We need the rocker that joins a drive wheel to a caster on a driverless pallet carrier, 240 a year. It must serve left and right.

Datum: wheel axle, X along the vehicle, Z up.
- Axle: bearing housing with a 98 mm spigot and 140 mm flange on one side, a reducer on the other; four M10 screws on a 120 mm circle.
- Pivot: a 44 mm boss at X -300, Z 0.
- Caster pad: 130 mm long, top at Z 107, centred at X -650. The 150 mm caster wheel swivels below, centre at Z -25, trail 70.
- Rubber buffers with M6 studs point up at (198, 20) and (-726, 135).

Room: X -752 to 226, in a slot 40 mm wide. Ceiling at Z 46 from X -226 to -330, and Z 130 near X -490. The floor is at Z -100.

Loads: 6.1 kN up at the wheel, 66 mm to one side; up to 5.7 kN at the caster. Swing ±2.5°.

The arm has to pass under a low ceiling at the pivot and then climb over a swivelling caster. A flat plate cut to that cranked outline does both without a joint. It is laser-cut from 20 mm S355, which leaves 10 mm each side in the slot. Being flat, the same piece serves either hand.

At the pivot the plate is about 82 mm deep, less the 44.4 mm bore. The wheel gives 6.1 kN x 0.3 m = 1.83 kN m there. With a net section modulus of about 17,000 mm³, that is some 108 MPa, before counting the welded boss. The wheel also stands 66 mm to one side, and twists the plate with 6.1 kN x 0.066 m = 0.40 kN m. Beside the boss, where the plate is 83 mm deep, that is some 43 MPa of shear. Together with the bending it comes to about 131 MPa, against a yield of 345 MPa for S355 of this thickness.

Round the axle a 144 mm disc backs the whole 140 mm flange. The spigot hole is 98.4 mm. Beyond the pivot the belly rises to Z 107, so the caster pad is welded under a flat foot. The bolt circle and the buffers' M6 threads are drilled in a jig after cutting. Outline corners have 6 mm radii, and cut edges are broken by 0.3 mm.

The model, in CadQuery:

```python
"""Swing arm. Origin on the axle, in the middle of the thickness. The plate is drawn flat: X is along the vehicle, Y is up (the brief's Z), and Z runs through the thickness. The same plate serves both sides."""

import math
import cadquery as cq

EDGE_BREAK = 0.3  # the open cut edges of large plates and covers are brushed off so far, but not in screw holes
CLEAR = {3: 3.4, 4: 4.5, 5: 5.5, 6: 6.6, 8: 9, 10: 11, 12: 13.5}  # ISO 273 clearance holes
CASTER_H = 195
WHEEL_D = 200
AXLE_Z = WHEEL_D / 2
PIVOT_X = -300
ARM_T = 20
ARM_DISC = 72
ARM_CORNER = 6
ROCKER_PAD = (130, 150, 12)
TAIL_END, TAIL_TOP, TAIL_BOTTOM, ARM_BACK, ARM_CREST, TIP_END, TIP_TOP = 214, 20, -4, 38, 157, -740, 135
ARM_FOOT, ARM_KNEE, ARM_BELLY = CASTER_H + ROCKER_PAD[2] - AXLE_Z, PIVOT_X - 40, -42
ARM_OUTLINE = [(TAIL_END, TAIL_TOP), (100, TAIL_TOP), (0, 60), (-120, ARM_BACK), (ARM_KNEE, ARM_BACK), (-490, 105), (-570, ARM_CREST), (-640, ARM_CREST), (-700, TIP_TOP), (TIP_END, TIP_TOP),
               (TIP_END, ARM_FOOT), (-580, ARM_FOOT), (-500, 27), (ARM_KNEE, ARM_BELLY), (0, -60), (180, TAIL_BOTTOM), (TAIL_END, TAIL_BOTTOM)]
BUFFERS = [(198, TAIL_TOP), (-726, TIP_TOP)]
SPIGOT_D = 98
HOUSING_PCD = 120
BOSS_D = 44


def circle_of(pcd, count, first=45):
    return [(pcd / 2 * math.cos(a), pcd / 2 * math.sin(a)) for a in (math.radians(first + 360 * k / count) for k in range(count))]


underside = (0, 0, -ARM_T / 2)
disc = cq.Workplane("XY", origin=underside).circle(ARM_DISC).extrude(ARM_T)

arm = (
    cq.Workplane("XY", origin=underside)
    .polyline(ARM_OUTLINE).close()
    .extrude(ARM_T)
    .union(disc)
    .edges("|Z").fillet(ARM_CORNER)
    .faces(">Z").workplane(origin=(0, 0, 0))
    .pushPoints([(0, 0)]).hole(SPIGOT_D + 0.4)
    .pushPoints([(PIVOT_X, 0)]).hole(BOSS_D + 0.4)
    .faces("|Z").edges().chamfer(EDGE_BREAK)
    # the screw holes keep their sharp edges
    .pushPoints(circle_of(HOUSING_PCD, 4)).hole(CLEAR[10])
)
for x, top in BUFFERS:
    arm = arm.cut(cq.Workplane("XZ", origin=(x, top, 0)).circle(6 / 2).extrude(2 * ARM_T))

result = arm
```
